- Holds a wing's section 500 mm from the aircraft's middle, and the outer end of the sleeve for the wing's joiner. 40 a year.
- Datum: hinge line, x aft, z up.
- Skins: their inside lies 0.8 mm within a section with its leading edge at x -230.6, crest 38.2 high at x -128, 13.2 high at x 0, and a flat underside at z -10 from x -180 aft.
- Sleeve: 32.2 mm round at (-104.2, 12.5); up to 1 kN.
- Spar at x -128: carbon strips 12 x 3 on both skins, a 3 mm web between.
- Foam webs, 3 mm thick, front faces at x -172, -84 and -48.
- Foam on the lower skin, 1.5 mm thick, x -169 to -134 and x -88 to -10.
- Seam tape: 10 mm back from the leading edge.
- Rear spar: front face at x -10.
- Two servo leads pass at (-63, 3) and (-30, 2).

The sleeve's load decides the material. One kilonewton on 32.2 x 3 mm is about 10 MPa, which birch plywood bears and foam would not. The hole is 32.4 mm, for glue. It leaves 7 mm of wood above and 5.4 below, and there the rib stands on the skin itself rather than on soft foam.

Spar web and rib must cross, so they are half-lapped: the rib is slotted from the top down to z 6, and the web takes the rest. The foam webs cross in the same way, at mid-height. The carbon strips run through in notches, as they must not be cut.

A 23 mm hole ahead of the spar saves weight where little load passes. The leads get 10 mm holes, well clear of a 3 mm cable.

It is one flat laser-cut profile, and the notches place the spar and the foam webs without a jig.

The model, in build123d:

```python
"""Wing rib 3, drawn flat: x runs aft from the hinge line, y is the brief's z (up), and the thickness runs along z."""

import math
from build123d import *

BOND = 0.1  # glue line
PLAY = 0.2  # of the sleeve's hole over the sleeve, and ahead of the front foam
PLY = {"thin": 3, "usual": 4, "thick": 6, "heavy": 9}  # birch plywood
TAPE_W = 20
WING_WALL = 0.8
ROOT_Y = 158
KINK_Y = 1400
TIP_Y = 1830
FLAT, FLAT_FROM = 10, 0.78  # the wing's flat underside: below the leading edge, and where it begins, as a share of the way from the hinge line to that edge
PANEL = [(ROOT_Y, -240, -128, 41, 16, FLAT, 85), (KINK_Y, -206, -128, 31, 6, FLAT, 53), (TIP_Y, -152, -92, 17, 2.5, FLAT, 42)]
TRAIL = 1.2  # thickness of all trailing edges
SPAR_X, CAP_W, CAP_T, SPAR_END = -128, 12, 3, 1700
REAR_SPAR_X = -10
RIBS = {"1": ROOT_Y, "2": 330, "3": 500, "4": 800, "5": 1100, "6": 1340, "7": 1620}  # inner face
WEB_T = 3
WING_WEBS = {"Front": (-172, (165, 1398)), "Middle": (-84, (165, 1816)), "Rear": (-48, (230, 1816))}  # front face, from and to
CORE_T, CORE_SPANS = 1.5, {"Front": (165, 1560), "Rear": (165, 1816)}
WING_LEADS = {"flap": (-63, 3), "aileron": (-30, 2)}  # their holes in the ribs
JOINER_AT = (-104.2, 12.5)
SLEEVE_D, SLEEVE_LENGTH = 32.2, 352
WING_PIN_AT, LOCK_PIN_AT, ROOT_PLUG_AT = (-205, 7), (-26, 4), (-60, 6)
PLUG, PLUG_ROOM = (24, 9, 12), 1.5  # a plug hangs on its lead, and has this much room in the piece that closes over it
CUT = Mode.SUBTRACT
X = Vector(1, 0, 0)
Z = Vector(0, 0, 1)


def polar(r, angle):
    return r * math.cos(math.radians(angle)), r * math.sin(math.radians(angle))


def plate(sketch, thickness):
    with BuildPart() as part:
        extrude(sketch, amount=thickness, dir=Z)
    return part.part


def between(rows, key):
    """The row at key, on straight lines through the rows."""
    a, b = next(((a, b) for a, b in zip(rows, rows[1:]) if key <= b[0]), rows[-2:])
    return tuple(u + (v - u) * (key - a[0]) / (b[0] - a[0]) for u, v in zip(a, b))


def inset_line(points, inset):
    """A curve that starts upright at the leading edge, moved inwards; its last point keeps its x."""
    out = [(points[0][0] + inset, 0)]
    for a, p, b in zip(points, points[1:], [*points[2:], points[-1]]):
        dx, dz = b[0] - a[0], b[1] - a[1]
        run = math.hypot(dx, dz)
        out.append((p[0], p[1] - inset * run / dx) if p is b else (p[0] + inset * dz / run, p[1] - inset * dx / run))
    return out


def crown(row, inset=0.0):
    """The cambered surface from the leading edge to the hinge line, as (x, height) points."""
    _, nose, crest, top, rear, *_ = row
    front = [(nose + (crest - nose) * (1 - c), top * s * (0.8 + 0.2 * s)) for c, s in (polar(1, 11.25 * k) for k in range(9))]
    back = [(crest * (1 - t), top - (top - rear) * (1.5 - 0.5 * t) * t * t) for t in (k / 6 for k in range(1, 7))]
    return inset_line(front + back, inset)


def chin(row, inset=0.0):
    """The wing's underside from the leading edge to where it turns flat, as (x, depth) points."""
    nose, deep = row[1], row[5]
    points = inset_line([(nose * (FLAT_FROM + (1 - FLAT_FROM) * c), deep * s * (1.25 - 0.25 * s * s)) for c, s in (polar(1, 15 * k) for k in range(7))], inset)
    return [*points[:-1], (points[-1][0], deep - inset)]


def foil_side(row, up, inset=0.0):
    """The edges of the upper (1) or lower (-1) surface, and its two ends. A row with no flat underside is symmetric."""
    flat = up < 0 and row[5]
    points = [Vector(x, row[0], up * z) for x, z in (chin if flat else crown)(row, inset)]
    ways = [Z * (points[1].Z - points[0].Z), X * (points[-1].X - points[-2].X) if flat else points[-1] - points[-2]]
    edges = [Edge.make_spline(points, ways, parameters=list(range(len(points))), scale=False)]
    if flat:
        points.append(Vector(0, row[0], points[-1].Z))
        edges.append(Edge.make_line(*points[-2:]))
    return edges, points[0], points[-1]


def foil(row, inset=0.0, whole=False):
    """A closed section to the hinge line, or whole, to the trailing edge."""
    (upper, _, a), (lower, _, b) = foil_side(row, 1, inset), foil_side(row, -1, inset)
    edge = -row[5] or -TRAIL / 2
    corners = [a, Vector(row[6], row[0], edge + TRAIL), Vector(row[6], row[0], edge), b] if whole else [a, b]
    return Wire([*upper, *(Edge.make_line(p, q) for p, q in zip(corners, corners[1:])), *lower])


def foil_height(rows, y, x, inset, up=1):
    """Height of the upper or the lower surface at a point of the plan."""
    edges = foil_side(between(rows, abs(y)), up, inset)[0]
    return between([(p.X, p.Z) for p in (edge @ (k / 80) for edge in edges for k in range(1, 81))], x)[1]


def rib_outline(rows, y, inset):
    return Plane.XZ.to_local_coords(Face(foil((0, *between(rows, y)[1:]), inset)))


def window(xs, ys, r, mode=Mode.ADD):
    """A rounded rectangle between limits, in the open sketch."""
    with Locations((sum(xs) / 2, sum(ys) / 2)):
        RectangleRounded(abs(xs[1] - xs[0]), abs(ys[1] - ys[0]), r, mode=mode)


def holes(places, d):
    """Round holes in the open sketch."""
    with Locations(*places):
        Circle(d / 2, mode=CUT)


def notch(xs, ys):
    """A square cut between limits, in the open sketch."""
    with Locations((sum(xs) / 2, sum(ys) / 2)):
        Rectangle(abs(xs[1] - xs[0]), abs(ys[1] - ys[0]), mode=CUT)


def web_edge(rows, wall, x, y, up):
    return up * min(up * foil_height(rows, y, at, wall + BOND, up) for at in (x, x + WEB_T))


def web_lap(rows, wall, x, y):
    """The height at which a web and a rib are half-lapped."""
    return round((web_edge(rows, wall, x, y, 1) + web_edge(rows, wall, x, y, -1)) / 2)


def rib_notches(rows, wall, webs, y):
    """Room for the nose tape and the foam webs, in the open sketch of a rib whose inner face is at y."""
    notch((-300, between(rows, y + PLY["thin"])[1] + TAPE_W / 2 + 0.5), (-20, 50))
    for x, span in webs.values():
        if span[0] < y < span[1]:
            notch((x - BOND, x + WEB_T + BOND), (web_lap(rows, wall, x, y), 50))


INSIDE = WING_WALL + BOND
FLOOR = INSIDE - FLAT  # where what stands on the lower skin begins
CAP_Y = (ROOT_Y + PLY["thick"] + BOND, SPAR_END)
CAP_LINE = [(y, foil_height(PANEL, y, SPAR_X - CAP_W / 2, INSIDE + 0.05)) for y in (CAP_Y[0], KINK_Y, 1500, 1600, SPAR_END)]  # top of the upper cap
HALF_LAP = 6
CORE_X = {"Front": (WING_WEBS["Front"][0] + WEB_T + BOND, SPAR_X - CAP_W / 2 - BOND), "Rear": (SPAR_X + CAP_W / 2 + BOND, REAR_SPAR_X - BOND)}
SLEEVE_FOOT = JOINER_AT[0] + 16  # the ribs that hold the joiner's sleeve stand on the skin as far aft as this; elsewhere they stand on the cores


def front_core_edge(y):
    """It lies behind the front web, and on the flat of the skin."""
    return max(CORE_X["Front"][0], FLAT_FROM * between(PANEL, y)[1])


number = "3"

y = RIBS[number]
thickness = PLY["thick"] if y == ROOT_Y else PLY["thin"]
top = between(PANEL, y)[3]
with BuildSketch() as rib:
    add(rib_outline(PANEL, y + thickness, INSIDE))
    notch((REAR_SPAR_X - BOND, 5), (-20, 40))
    holes([JOINER_AT] if y < ROOT_Y + SLEEVE_LENGTH else [(JOINER_AT[0], top / 2 - 5)], SLEEVE_D + PLAY if y < ROOT_Y + SLEEVE_LENGTH else round(0.65 * top))
    if y == ROOT_Y:
        holes([WING_PIN_AT], 6.1)
        holes([LOCK_PIN_AT], 10.1)
        window((-190, -140), (0, 24), 11, CUT)
        (x, z), a, b = ROOT_PLUG_AT, PLUG[0] / 2 + PLUG_ROOM, PLUG[1] / 2 + PLUG_ROOM
        window((x - a, x + a), (z - b, z + b), 1.5, CUT)
    else:
        caps = (SPAR_X - CAP_W / 2 - BOND, SPAR_X + CAP_W / 2 + BOND)
        notch((SPAR_X - 1.6, SPAR_X + 1.6), (HALF_LAP, 50))
        notch(caps, (between(CAP_LINE, y + thickness)[1] - CAP_T - 0.05, 50))
        notch(caps, (-20, FLOOR + CAP_T + 0.05))
        rib_notches(PANEL, WING_WALL, WING_WEBS, y)
        on_core = (-20, FLOOR + CORE_T + BOND)
        notch((SLEEVE_FOOT if y < ROOT_Y + SLEEVE_LENGTH else SPAR_X, 5), on_core)
        if y < CORE_SPANS["Front"][1]:
            notch((front_core_edge(y) - PLAY, SPAR_X), on_core)
    if ROOT_Y < y < KINK_Y:
        holes([(SPAR_X - 22, top / 2 - 5)], round(0.6 * top))
        holes(WING_LEADS.values(), 10)

result = plate(rib.sketch, thickness)
```
